Design the plate that closes a gripper's body and bolts it to a robot. Datum: robot axis in the plane of the housing's top edge, z up.

Above is an adapter with four M5 screws on a 62 mm square and a 6 mm locating pin at (-17.7, -17.7). Below is a housing of 97 x 111 mm, corners R5, wall 4 mm. It has M4 threads at (±42.5, ±50) in corner columns of 4.3 mm radius, and ribs of that radius at (0, ±50). The +y rib has a 4 mm hole, 10 mm deep; the other is solid. A 1.5 mm rubber gasket goes between.

A pump motor of 38 mm diameter stands at (23, 0), its top at z -2.8. The joint carries 160 N of pull and 23 N·m of tilt. It must keep out splashes and dust, and must not go on the wrong way round. Make 600 a year.

All load passes through this plate, and the pin hole must be accurate, so it is milled from 6061-T6 and anodised. It is 7.5 mm thick at the edge and pocketed from below to a 3.5 mm floor to save mass.

The M5 threads need 8 mm of full depth, more than the floor offers. Four 10 mm bosses hang down to z -6 and keep the holes blind with about 1.4 mm of metal below the drill point, so no water follows the screws. They stand 8 mm clear of the motor. The 6 H7 pin hole has a shorter boss.

A 1 mm land round the edge rests on the housing, and a recess of 1.2 mm squeezes the gasket by 20% however hard the screws are driven. A spigot 2 mm deep enters the housing with 0.5 mm of play. A reamed hole at (0, 50) takes a 3 mm dowel that only the drilled rib accepts. The M4 heads are sunk below the top face.

The part in FreeCAD (millimetres):

```python
"""Top plate."""

import math
import FreeCAD as App
import Part
from FreeCAD import Vector

M4 = {"d": 4, "pitch": 0.7, "core": 3.3, "clear": 4.5}
M5 = {"d": 5, "pitch": 0.8, "core": 4.2, "clear": 5.5}
DRILL_POINT = 118
LEAD_IN = 0.4
TAP_LEAD, TAP_ROOM = 2, 1.5  # in pitches: the lead of a bottoming tap beyond the full thread, and the hole under its tip
DOWEL_HOLE = 2.98
GASKET_SEAT = 1.2
BODY_X = 97
BODY_Y = 111
BODY_R = 5
WALL, COLUMN_R, COLUMN_BLEND = 4, 4.3, 2
LID_T = 7.5
LID_FLOOR = 3.5
LID_LAND = 1
SPIGOT_H, SPIGOT_W, SPIGOT_PLAY = 2, 1.5, 0.5  # enters the bore as extruded
BOSS_D, BOSS_H, LID_POCKET_R = 10, 6, 4
CORNER_X, CORNER_Y, CORNER_BORE_D, CORNER_BORE_H = 42.5, 50, 8, 4.2
MOUNT_SQUARE = 62
PIN_R, PIN_ANGLE, PIN_D = 25, 225, 6  # pin hole 6 H7 on the circle of ISO 9409-1-50
KEY_SEAT = 4
UP, DOWN = Vector(0, 0, 1), Vector(0, 0, -1)


def polar(r, angle):
    return r * math.cos(math.radians(angle)), r * math.sin(math.radians(angle))


def corners(x, y):
    return [(x, y), (-x, y), (-x, -y), (x, -y)]


CORNER_SCREWS = corners(CORNER_X, CORNER_Y)
MOUNT_POINTS = corners(MOUNT_SQUARE / 2, MOUNT_SQUARE / 2)
PIN_AT = polar(PIN_R, PIN_ANGLE)
KEY_AT = (0, CORNER_Y)


def tapped(at, along, thread, full_thread):
    tip = round(full_thread + TAP_LEAD * thread["pitch"], 1)
    depth = math.ceil(10 * (tip + TAP_ROOM * thread["pitch"])) / 10
    return {"at": at, "along": along, "d": thread["core"], "depth": depth,
            "thread": thread, "thread_depth": tip, "sink": thread["d"] + LEAD_IN}


LID_HOLES = [
    *[tapped(Vector(x, y, LID_T), DOWN, M5, 8) for x, y in MOUNT_POINTS],
    {"at": Vector(*PIN_AT, LID_T), "along": DOWN, "d": PIN_D, "depth": 8, "sink": PIN_D + LEAD_IN, "flat": True},
]
LID_KEY_HOLE = {"at": Vector(*KEY_AT, GASKET_SEAT), "along": UP, "d": DOWEL_HOLE, "depth": KEY_SEAT + 0.5, "flat": True}


def point_length(d):
    return d / 2 / math.tan(math.radians(DRILL_POINT / 2))


def drill(part, holes):
    """Cuts the holes of a table into the part."""
    for hole in holes:
        at, along, d, depth = hole["at"], hole["along"], hole["d"], hole["depth"]
        part = part.cut(Part.makeCylinder(d / 2, depth, at, along))
        if hole.get("thread"):
            part = part.cut(Part.makeCylinder(hole["thread"]["d"] / 2, hole["thread_depth"], at, along))
        if hole.get("sink"):
            part = part.cut(Part.makeCone(hole["sink"] / 2, 0, hole["sink"] / 2, at, along))
        if not hole.get("flat"):
            part = part.cut(Part.makeCone(d / 2, 0, point_length(d), at + along * depth, along))
    return part


def outline_face(circles, z=0):
    """Face whose outline runs counterclockwise along circles (x, y, r); a negative r makes a hollow."""
    starts, ends, lines = [], [], []
    for i, (x1, y1, r1) in enumerate(circles):
        x2, y2, r2 = circles[(i + 1) % len(circles)]
        a, b = Vector(x1, y1, z), Vector(x2, y2, z)
        way = (b - a).normalize()
        if r1 * r2 > 0:
            out = Vector(way.y, -way.x, 0)
            p, q = a + out * r1, b + out * r2
            lines.append(Part.LineSegment(p, q).toShape())
        else:
            p = q = a + way * abs(r1)
            lines.append(None)
        ends.append(p)
        starts.append(q)
    edges = []
    for i, (x, y, r) in enumerate(circles):
        centre = Vector(x, y, z)
        start, end = starts[i - 1], ends[i]
        middle = centre + ((start - centre) + (end - centre)).normalize() * abs(r)
        edges.append(Part.Arc(start, middle, end).toShape())
        if lines[i]:
            edges.append(lines[i])
    return Part.Face(Part.Wire(edges))


def all_round(quarter, rib):
    """Repeats the circles between the +x side and the rib on +y in the other quadrants."""
    half = quarter + [rib] + [(-x, y, r) for x, y, r in reversed(quarter)]
    return half + [(-x, -y, r) for x, y, r in half]


def body_outline(inset=0):
    r = BODY_R - inset
    return outline_face([(x, y, r) for x, y in corners(BODY_X / 2 - BODY_R, BODY_Y / 2 - BODY_R)])


def room_outline(inset=0, z=0):
    """The inside of the housing's profile, with a screw column in each corner and a rib on each narrow side."""
    x, y = BODY_X / 2 - WALL - COLUMN_BLEND, BODY_Y / 2 - WALL - COLUMN_BLEND
    r, blend = COLUMN_R + inset, COLUMN_BLEND - inset
    dx = math.sqrt((r + blend) ** 2 - (CORNER_Y - y) ** 2)
    dy = math.sqrt((r + blend) ** 2 - (CORNER_X - x) ** 2)
    quarter = [
        (x, CORNER_Y - dy, blend),
        (CORNER_X, CORNER_Y, -r),
        (CORNER_X - dx, y, blend),
        (dx, y, blend),
    ]
    return outline_face(all_round(quarter, (0, CORNER_Y, -r)), z)


def lid_pocket_outline(z=0):
    """The top plate's lightening pocket, cut off at the corners and ribs to clear the spigot."""
    inset = WALL + SPIGOT_PLAY + SPIGOT_W
    x, y = BODY_X / 2 - inset - LID_POCKET_R, BODY_Y / 2 - inset - LID_POCKET_R
    r = COLUMN_R + SPIGOT_PLAY + SPIGOT_W
    # the arc centres at a cut-off corner lie on the line x + y = diagonal
    diagonal = BODY_X / 2 + BODY_Y / 2 - 2 * inset - 2 * COLUMN_R - math.sqrt(2) * LID_POCKET_R
    quarter = [
        (x, diagonal - x, LID_POCKET_R),
        (diagonal - y, y, LID_POCKET_R),
        (math.sqrt((r + LID_POCKET_R) ** 2 - (CORNER_Y - y) ** 2), y, LID_POCKET_R),
    ]
    return outline_face(all_round(quarter, (0, CORNER_Y, -r)), z)


plate = body_outline().extrude(UP * LID_T)
plate = plate.cut(body_outline(LID_LAND).extrude(UP * GASKET_SEAT))

spigot = room_outline(SPIGOT_PLAY, -SPIGOT_H).extrude(UP * (SPIGOT_H + GASKET_SEAT))
spigot = spigot.makeChamfer(LEAD_IN, [e for e in spigot.Edges if e.CenterOfMass.z < -SPIGOT_H + 0.01])
plate = plate.fuse(spigot).removeSplitter()
plate = plate.cut(lid_pocket_outline(-SPIGOT_H).extrude(UP * (SPIGOT_H + LID_T - LID_FLOOR)))

# bosses keep the holes blind
bosses = [Part.makeCylinder(BOSS_D / 2, BOSS_H + LID_T, Vector(x, y, -BOSS_H)) for x, y in MOUNT_POINTS]
bosses.append(Part.makeCylinder(BOSS_D / 2, SPIGOT_H + LID_T, Vector(*PIN_AT, -SPIGOT_H)))
plate = plate.multiFuse(bosses).removeSplitter()

for x, y in CORNER_SCREWS:
    plate = plate.cut(Part.makeCylinder(M4["clear"] / 2, LID_T + SPIGOT_H, Vector(x, y, LID_T), DOWN))
    plate = plate.cut(Part.makeCylinder(CORNER_BORE_D / 2, CORNER_BORE_H, Vector(x, y, LID_T), DOWN))
plate = drill(plate, LID_HOLES + [LID_KEY_HOLE])

result = plate.removeSplitter()
Part.show(result)
```
